Thermoelectric modules cool water through this plate, which stands upright in a chiller. A flat lid, 2.5 mm thick, closes its water side.

Datum: x = 0 on the modules' column, y = 0 at mid-height.

- Modules: 40 × 40 mm, on both outer faces, at y = ±29 and ±87, pressed on with 1.1 MPa.
- Warm M4 clamping screws pass at x = ±33, y = 0, ±58 and ±116. They must not touch the plate.
- Water enters through the lid at (62, −102) and leaves at (62, 102): 2 L/min, up to 1.5 bar. Bubbles must find their way out.
- A water probe, M4 with a 2.5 mm sheath reaching 23 mm in, enters from the +x edge at y = 96; a cut-out with a 6 mm M4 stud sits at y = 82.
- Thickness without lid: 11 mm at most.
- The water also touches aluminium parts elsewhere.
- 1,500 a year.

Aluminium elsewhere in the water rules out copper, so the plate is 6061, milled from bar and brazed to its lid. A gasket and its screws wouldn't fit in the 4 to 7 mm between channel and edge.

One 8 mm channel, 7 mm deep, crosses the modules' width 18 times on its way up, so the flow carries bubbles to the outlet at the top. At 2 L/min it runs at 33 cm³/s / 56 mm² = 0.6 m/s. The lands are 4 mm wide for the braze. The floor is 2.5 mm, like the lid, so both faces cool alike; under the modules' pressure it sees about 0.5 × 1.1 × (8/2.5)² = 6 MPa.

The plate is 100 × 220 × 9.5 mm. Its edges pass the outer screws with 4 mm to spare, and three 7 mm holes clear the screws that must go through.

Near the outlet the channel widens to 22 × 14 mm, so that the probe lies in moving water without blocking it. The probe's thread opens into this pocket; the cut-out's hole is blind.

CAD program (FreeCAD, mm):

```python
"""Cold plate."""

import FreeCAD as App
import Part
from FreeCAD import Vector

REAR = Vector(1, 0, 0)
PLATE_T = 9.5
PLATE_H = 220
PLATE_Y = (-27, 73)
CHANNEL_W, CHANNEL_DEEP, CHANNEL_PITCH, PASSES, TURN_Y, PORT_Y = 8, 7, 12, 18, 11, 62
MODULE_PITCH = 58
TIE_Y = 33
TIE_CLEAR = 7
TAP_DEEP = 9
DRILL_DEEP = 12
SENSOR_Z = 96
CUT_OUT_Z = 82
WELL_L = 14
PORT_Z = CHANNEL_PITCH * (PASSES - 1) / 2
TIE_ROWS = [MODULE_PITCH * (k - 2) for k in range(5)]


def tapped_m4(places):
    drills = []
    for p in places:
        drills.append(Part.makeCylinder(4 / 2, TAP_DEEP, p, REAR * -1))
        drills.append(Part.makeCylinder(3.3 / 2, DRILL_DEEP, p, REAR * -1))
    return drills


PLATE_TAPS = [Vector(PLATE_Y[1], z, PLATE_T / 2) for z in (SENSOR_Z, CUT_OUT_Z)]


def plate_blank(thickness):
    blank = Part.makeBox(PLATE_Y[1] - PLATE_Y[0], PLATE_H, thickness, Vector(PLATE_Y[0], -PLATE_H / 2, 0))
    return blank.cut([Part.makeCylinder(TIE_CLEAR / 2, thickness, Vector(TIE_Y, z, 0)) for z in TIE_ROWS[1:-1]])


rows = [CHANNEL_PITCH * k - PORT_Z for k in range(PASSES)]
turns = [PORT_Y, *(TURN_Y * (-1) ** k for k in range(1, PASSES)), PORT_Y]


def channel_wall(side):
    """One wall of the channel from port to port, starting below (-1) or above (1) the first row."""
    edges = []
    for z, start, end in zip(rows, turns, turns[1:]):
        off = side * CHANNEL_W / 2
        edges.append(Part.LineSegment(Vector(start, z + off, PLATE_T), Vector(end, z + off, PLATE_T)).toShape())
        if z < PORT_Z:
            radius = CHANNEL_PITCH / 2 - off
            bulge = radius if end > 0 else -radius
            edges.append(Part.Arc(
                Vector(end, z + off, PLATE_T),
                Vector(end + bulge, z + CHANNEL_PITCH / 2, PLATE_T),
                Vector(end, z + CHANNEL_PITCH - off, PLATE_T),
            ).toShape())
        side = -side
    return edges


outline = channel_wall(-1) + channel_wall(1)
for z in (-PORT_Z, PORT_Z):
    outline.append(Part.Arc(
        Vector(PORT_Y, z - CHANNEL_W / 2, PLATE_T),
        Vector(PORT_Y + CHANNEL_W / 2, z, PLATE_T),
        Vector(PORT_Y, z + CHANNEL_W / 2, PLATE_T),
    ).toShape())
channel = Part.Face(Part.Wire(Part.sortEdges(outline)[0])).extrude(Vector(0, 0, -CHANNEL_DEEP))

# the outlet widens round the water probe
well = Part.makeBox(
    WELL_L + CHANNEL_W,
    PORT_Z - SENSOR_Z + CHANNEL_W,
    CHANNEL_DEEP,
    Vector(PORT_Y - WELL_L - CHANNEL_W / 2, SENSOR_Z - CHANNEL_W / 2, PLATE_T - CHANNEL_DEEP),
)
well = well.makeFillet(CHANNEL_W / 2, [e for e in well.Edges if e.BoundBox.ZLength > CHANNEL_DEEP / 2])

plate = plate_blank(PLATE_T)
plate = plate.cut(channel.fuse(well).removeSplitter())
plate = plate.cut(tapped_m4(PLATE_TAPS))

result = plate.removeSplitter()
Part.show(result)
```
